Design the room that holds the dust bag in a robot's emptying dock. Datum: dock axis, x rearward, heights from the floor. Millimetres.

- Below: motor casing, rim at 238, axis at x -10, four screws on radius 67, at 45 degrees to x. Fan intake 40 across, under a filter 100 × 6.
- Round it: shell, inner radius 107.6, with a ledge at 384 out to radius 109.9. At the hinge it is cut down to 378.8 within y ±35; beside the cut, at y ±35.1 to ±36.7, two keys stand 2 high on the ledge.
- Behind: upright pipe, 36.4 across at its widest, at x 84. Its elbow enters at height 345, 30 across.
- Bag: 140 × 156 × 133. Its collar plate, 60 wide and 3 thick, slides down at x 55.4.
- Lid: 3 mm pins at x 105.5, height 386; knuckles at y ±17 to ±20. Its foam's free face is at 391.5.
- Lid magnet's partner: 12 across, top at 390.5, x -102. Lid switch: 14 × 5 at (82, 40).

The fan draws 20 kPa. 60,000 a year.

Vacuum decides this part. At 20 kPa the flat rear wall, needed to clear the pipe, carries about 500 N. Four upright ribs stand up to 12 mm out from it. Between them the 2.6 mm wall spans at most 45 mm: 0.02 × 45² / 12 × 6 / 2.6² = 3 MPa, which PP bears.

I mould it in PP, so that an elbow of the same plastic can be welded in. The curved sides need no ribs. The flat front, 100 mm wide, has none and sees about 15 MPa by the same sum; like the ribs, it has to be tested.

The floor is flat too, and only 2.2 mm thick. The air beneath lifts it with about 500 N. Between the casing's screws, 95 mm apart, the same sum gives 0.02 × 95² / 12 × 6 / 2.2² = 19 MPa before its ribs are counted. It has to be tested as well.

The lip ends at 392.8 and presses 1.3 mm into the lid's foam. A flange rests on the shell's ledge and carries switch and magnet. Each knuckle of the lid lies between two lugs, braced by webs underneath.

Inside, two rails guide the bag's collar. Ribs on the floor, 7 mm high, keep the bag off it, and a ring holds the filter over a slotted grille. Unbroken, the ring would dam the air that the ribs lead to the fan: it is 8 mm high, and the bag lies on the filter at 9 mm. The 1 mm left gives about 330 mm², against 1,260 mm² of fan intake. So the ring has eight gaps between the directions of the 7 mm ribs, each 30 mm wide, from 3 mm above the floor to its top. They add 8 × 30 × 5 = 1,200 mm², which makes about 1,530 mm², and the air still passes through the filter. Further in, at the grille's edge, about 410 mm² lie free under the filter; the rest of the air has to cross its foam. What suction that costs has to be tested.

CAD program (build123d, mm):

```python
"""Bag chamber."""

import math
from build123d import *

WALL = 2.2
DRAFT = 0.6
SIDES = (1, -1)
ADD = Mode.ADD
CUT = Mode.SUBTRACT
PILOT = 2.3
CLEAR = 3.2
SMALL_PILOT = 1.75
DOCK_H = 398
LID_T = 2.5
ELBOW_Z = 345
LID_PIN = (105.5, 386)
LID_PIN_HOLE = 2.91
KNUCKLE_Y = 20
HINGE_NOTCH = (35, 378.8)
HINGE_LUGS = ((13.5, 16.7), (20.3, 24.3))
CHAMBER_R, CHAMBER_FRONT, CHAMBER_BACK, CHAMBER_Z, CHAMBER_FLANGE, CHAMBER_LIP = 106.5, -94, 63.6, 238, 384, 392.8
TURBINE_X = -10
CASING_SCREW_R = 67


def polar(radius, angle, centre=(0, 0)):
    return centre[0] + radius * math.cos(math.radians(angle)), centre[1] + radius * math.sin(math.radians(angle))


def both(*spots):
    """Each spot on the right and on the left."""
    return [(x, side * y) for x, y in spots for side in SIDES]


def outline(points):
    """A sketch through corners (u, v) or (u, v, radius)."""
    with BuildSketch() as sketch:
        Polygon(*(p[:2] for p in points), align=None)
        for u, v, radius in (p for p in points if len(p) > 2 and p[2] > 0):
            fillet(sketch.vertices().sort_by_distance((u, v, 0))[0], radius)
    return sketch.face()


def rect(u0, u1, v0, v1, radius=0):
    return outline([(u0, v0, radius), (u1, v0, radius), (u1, v1, radius), (u0, v1, radius)])


def disc(diameter, at=(0, 0)):
    with BuildSketch() as sketch, Locations(at):
        Circle(diameter / 2)
    return sketch.face()


def discs(diameter, spots):
    return [disc(diameter, at) for at in spots]


def common(a, b):
    return (a & b).face()


def prisms(sketches, start, end, along="z", draft=DRAFT):
    """Sketches drawn from level start to level end, narrowing by the draft. Along x they lie in (y, z), along y in (x, z)."""
    plane, way = {"x": (Plane.YZ, 1), "y": (Plane.XZ, -1), "z": (Plane.XY, 1)}[along]
    plane, amount, solids = plane.offset(way * start), way * (end - start), []
    for face in (f for s in (sketches if isinstance(sketches, list) else [sketches]) for f in s.faces()):
        solid = Solid.extrude(plane * face, plane.z_dir * amount)
        if draft:
            walls = [f for f in solid.faces() if abs(f.normal_at().dot(plane.z_dir)) < 0.5]
            solid = solid.draft(walls, plane, math.copysign(1, amount) * draft)
        solids.append(solid)
    return solids


def pad(sketches, start, end, along="z", draft=DRAFT, mode=ADD):
    add(prisms(sketches, start, end, along, draft), mode=mode)


def pocket(sketches, mouth, floor, along="z", draft=DRAFT):
    pad(sketches, mouth, floor, along, draft, CUT)


def plain(sketches, start, end, along="z"):
    pad(sketches, start, end, along, 0)


def pierce(sketches, start, end, along="z"):
    pad(sketches, start, end, along, 0, CUT)


def pilots(spots, mouth, floor, small=False, along="z"):
    pocket(discs(SMALL_PILOT if small else PILOT, spots), mouth, floor, along, 0.55)


def band(outer, *inner):
    return outer.cut(*inner).face()


def merged(first, *others):
    return first.fuse(*others).clean().face()


def pair(sketch):
    return [sketch, sketch.mirror(Plane.XZ)]


def square(at, length, width, angle=0):
    return Location((*at, 0), (0, 0, angle)) * rect(-length / 2, length / 2, -width / 2, width / 2)


LID_MAGNET = (82, 40)
LID_LEAD = (71, 50)
LID_CATCH = (-102, 0)
CATCH_Z = DOCK_H - LID_T - 5  # face of the chamber's magnet: the pair pulls about 14 N across 1 mm, against 4 N from the seal


def chamber_outline(inset=0.0):
    return common(disc(2 * (CHAMBER_R - inset)), rect(CHAMBER_FRONT + inset, CHAMBER_BACK - inset, -150, 150))


def casing_screws():
    return [polar(CASING_SCREW_R, a, (TURBINE_X, 0)) for a in range(45, 360, 90)]


def chamber_room():
    return prisms(chamber_outline(2.6), CHAMBER_LIP, CHAMBER_Z + WALL)[0]


COLLAR_X = 55.4
COLLAR_Y = 30

floor, centre, deck, (x, z) = CHAMBER_Z + WALL, (TURBINE_X, 0), CHAMBER_FLANGE + 2, LID_PIN
with BuildPart() as part:
    pad(chamber_outline(), CHAMBER_FLANGE, CHAMBER_Z)
    plain(band(disc(219.4), rect(x - 6, 120, -HINGE_NOTCH[0] - 2, HINGE_NOTCH[0] + 2)), CHAMBER_FLANGE, deck)
    pad(chamber_outline(), deck, CHAMBER_LIP)
    pad([square((CHAMBER_BACK + 3, y), 18, 3.8) for _, y in both((0, KNUCKLE_Y + 2.3), (0, 60))], CHAMBER_FLANGE, CHAMBER_Z + 4, draft=0.52)  # stiffen the flat wall against the vacuum
    web = prisms(outline([(CHAMBER_BACK, CHAMBER_FLANGE), (x, CHAMBER_FLANGE), (x, CHAMBER_FLANGE - 3), (CHAMBER_BACK, CHAMBER_FLANGE - 33)]), -30, 30, "y", 0)[0]
    add([rib & web for rib in prisms(pair(rect(CHAMBER_BACK + 6, x, KNUCKLE_Y + 0.45, KNUCKLE_Y + 4.15)), CHAMBER_FLANGE, CHAMBER_FLANGE - 33)])  # carry the hinge
    web = prisms(outline([(CHAMBER_BACK - 1, CHAMBER_FLANGE), (x, CHAMBER_FLANGE), (x, CHAMBER_FLANGE - 3), (CHAMBER_BACK - 1, CHAMBER_FLANGE - 18)]), -30, 30, "y", 0)[0]
    add([rib & web for rib in prisms(pair(rect(CHAMBER_BACK - 2, x, HINGE_LUGS[0][0] + 0.15, HINGE_LUGS[0][1] - 0.15)), CHAMBER_FLANGE, CHAMBER_FLANGE - 19)])  # shallower, over the elbow
    add(chamber_room(), mode=CUT)
    for s in SIDES:
        for y0, y1 in HINGE_LUGS:
            plain(merged(disc(6.2, LID_PIN), rect(x - 8, x, CHAMBER_FLANGE, deck)), s * y0, s * y1, "y")
    pierce(disc(LID_PIN_HOLE, LID_PIN), -30, 30, "y")
    pierce(disc(30.1, (0, ELBOW_Z)), CHAMBER_BACK - 5, CHAMBER_BACK + 1, "x")
    rail = [(COLLAR_X - 2.7, COLLAR_Y - 4), (COLLAR_X - 0.1, COLLAR_Y - 4), (COLLAR_X - 0.1, COLLAR_Y + 0.2), (COLLAR_X + 5.8, COLLAR_Y + 0.2), (COLLAR_X + 5.8, COLLAR_Y + 2.8), (COLLAR_X - 2.7, COLLAR_Y + 2.8)]
    pad(pair(outline(rail)), floor, floor + 62)
    pad(band(disc(104, centre), disc(100, centre)), floor, floor + 8)
    pierce([square(polar(50, a, centre), 8, 30, a) for a in range(0, 360, 45)], floor + 3, floor + 9)  # gaps that let the air from the floor's ribs into the filter's edge
    plain([square(polar(37, a, centre), 27, 1.4, a) for a in range(0, 360, 45)], floor, floor + 3)
    pad([common(square(polar(83, a := 67.5 + 45 * k, centre), 64, 1.6, a), chamber_outline(3.2)) for k in range(6)], floor, floor + 7)
    grille = [common(disc(46, centre), square((TURBINE_X + u, 0), 5, 60)) for u in range(-21, 22, 7)]
    pierce([*grille, *discs(CLEAR, casing_screws())], CHAMBER_Z, floor)
    plain(band(square(LID_MAGNET, 17, 8), square(LID_MAGNET, 13.91, 4.91)), deck, deck + 3)
    plain(disc(12, LID_CATCH), deck, CATCH_Z - 4)
    pad(disc(5.6, LID_CATCH), CHAMBER_FLANGE, CATCH_Z - 12.5)
    pilots([LID_CATCH], CATCH_Z - 4, CATCH_Z - 11, True)
    pierce(disc(9, LID_LEAD), CHAMBER_FLANGE, deck)  # the lid switch is threaded up through it on its lead

result = part.part
```
